Across the front of a welded stainless hull runs a beam that takes the pivots of the front arms and supports; the yearly need is two. It fits between two side rails 600 mm apart, with the floor's edge behind it and a bulkhead on its top. Measured from its middle, the arms' 5 mm cheeks stand on its front face in pairs about 128 mm to each side, with feet 42 mm high, and each arm presses down with 1.5 kN at 55 mm ahead of that face. Ribs on its top, 13 mm to each side, lift with up to 4.6 kN together. The supports' cheeks stand under it at 125.5 and 273.5 mm to each side, and each support pushes up with 1.3 kN at 225 mm. The hull holds the beam at two spines, 108 mm from the middle. It works in wet mine air.

Loads that stand off the front face twist the beam as well as bend it, so I want a closed section. Square tube of 304, 50 × 50 × 2 mm, welds to the hull without a change of metal. Its outer corners have a radius of 4 mm, which leaves a flat of 42 mm, just what the arm cheeks' feet need.

A support's push bends it with about 1.3 kN × 117 mm = 152 N m beyond the spine. With a section modulus near 5,700 mm³ that is 27 MPa. Between the spines the ribs' lift gives at most 4.6 kN × 216 mm / 4 = 248 N m, or 44 MPa. An arm's twist of 1.5 kN × 80 mm adds about 13 MPa of shear. All are far below the 210 MPa at which 304 yields, so 2 mm is chosen for clean welding of 5 mm cheeks rather than for strength.

The tube is sawn square to 600 mm and has no holes. Its ends are brushed, which breaks their edges by 0.2 mm.

The model, in CadQuery:

```python
"""Cross beam."""

import cadquery as cq

HALF_WIDTH = 300
BEAM = 50
EDGE_BREAK = 0.2  # on the open edges of large sheets and tubes, which are brushed; small ones are tumbled
TUBE_WALL = 2


def square_tube(side, wall, start, end, height=None, edge_break=0):
    """Cold-formed tube along x; it is square unless a height is given."""
    height = height or side
    section = cq.Workplane("YZ", origin=(start, 0, 0))
    bore = (
        section.rect(side - 2 * wall, height - 2 * wall)
        .extrude(end - start)
        .edges("|X")
        .fillet(wall)
    )
    tube = (
        section.rect(side, height)
        .extrude(end - start)
        .edges("|X")
        .fillet(2 * wall)
        .cut(bore)
    )
    if edge_break:
        tube = tube.faces("<X or >X").edges().chamfer(edge_break)
    return tube


result = square_tube(BEAM, TUBE_WALL, -HALF_WIDTH, HALF_WIDTH, edge_break=EDGE_BREAK)
```
